A pump's outlet valve needs a replaceable seat that seals water at 200 bar, both under the poppet and round its own outside, while the valve closes 800 times a minute. Measured up from the floor of its bore in the ductile iron manifold, the bore is 56 mm wide up to 11 mm, with a 2 mm corner radius and a 40 mm opening in the floor; the poppet's 45 degree cone grows from 33 mm at 11.5 mm to 40 mm at 15 mm. A plastic cage stands on the seat at 11 mm, pressed down with 610 N, and clips to it with four barbs that reach in to 48.2 mm across, below 12.3 mm, and the rest of its foot is 49.3 mm inside; the water is filtered and up to 40 °C, and 900 seats are needed a year.

When the valve shuts, 200 bar over 38 mm presses the poppet down with 22.7 kN. The 45 degree seat runs from 34 to 38 mm, so the contact pressure is about 100 MPa. Stainless 420, hardened and then ground on the cone, takes that and the hammering.

The whole closed valve pushes on the floor with 20 MPa over 56 mm, 49 kN. Between the 40 mm opening and the seat's bottom chamfer this makes 57 MPa, which ductile iron carries. The 2 mm chamfer clears the bore's corner radius.

Round the outside, a groove 5 mm wide and 2 mm deep holds a 2.5 mm O-ring with a back-up ring below it, on the low-pressure side. Above the 11 mm shoulder, a 49 mm lip centres the cage. An undercut 0.7 mm deep gives the barbs their hold, so the valve can be handled as one unit.

The model, in FreeCAD:

```python
"""Outlet seat."""

import FreeCAD as App
import Part
from FreeCAD import Vector

GLAND_DEPTH = 2
GLAND_W = 3.5
BACKUP_T = 1.5
SLIP = 0.05
OUTLET = dict(bore=34, seat=56)
SEAT_L = 14
SEAT_STEP = 11
SEAT_GLAND = 4
SEAT_LEDGE, BARB, BARB_Z = 3.5, 0.4, 12.3  # four barbs of the cage catch under the seat's lip
SEAT_FILLET = 2


def ring(outer, inner, start, length):
    base = Vector(0, 0, start)
    return Part.makeCylinder(outer / 2, length, base).cut(Part.makeCylinder(inner / 2, length, base))


def gland(d, start, width=GLAND_W + BACKUP_T, depth=GLAND_DEPTH):
    return ring(d + 1, d - 2 * depth, start, width)


valve = OUTLET

r, outer = valve["bore"] / 2, (valve["seat"] - SLIP) / 2
lip = valve["seat"] / 2 - SEAT_LEDGE
profile = [
    (r, 0),
    (outer - SEAT_FILLET, 0),
    (outer, SEAT_FILLET),
    (outer, SEAT_STEP),
    (lip, SEAT_STEP),
    (lip, SEAT_L - 0.5),
    (lip - 0.5, SEAT_L),
    (r + 2, SEAT_L),
    (r, SEAT_L - 2),
]
wire = Part.makePolygon([Vector(x, 0, z) for x, z in profile + profile[:1]])
seat = Part.Face(wire).revolve(Vector(0, 0, 0), Vector(0, 0, 1), 360)
seat = seat.cut(gland(2 * lip, SEAT_STEP, BARB_Z + 0.2 - SEAT_STEP, BARB + 0.3))
seat = seat.cut(gland(valve["seat"], SEAT_GLAND))

result = seat.removeSplitter()
Part.show(result)
```
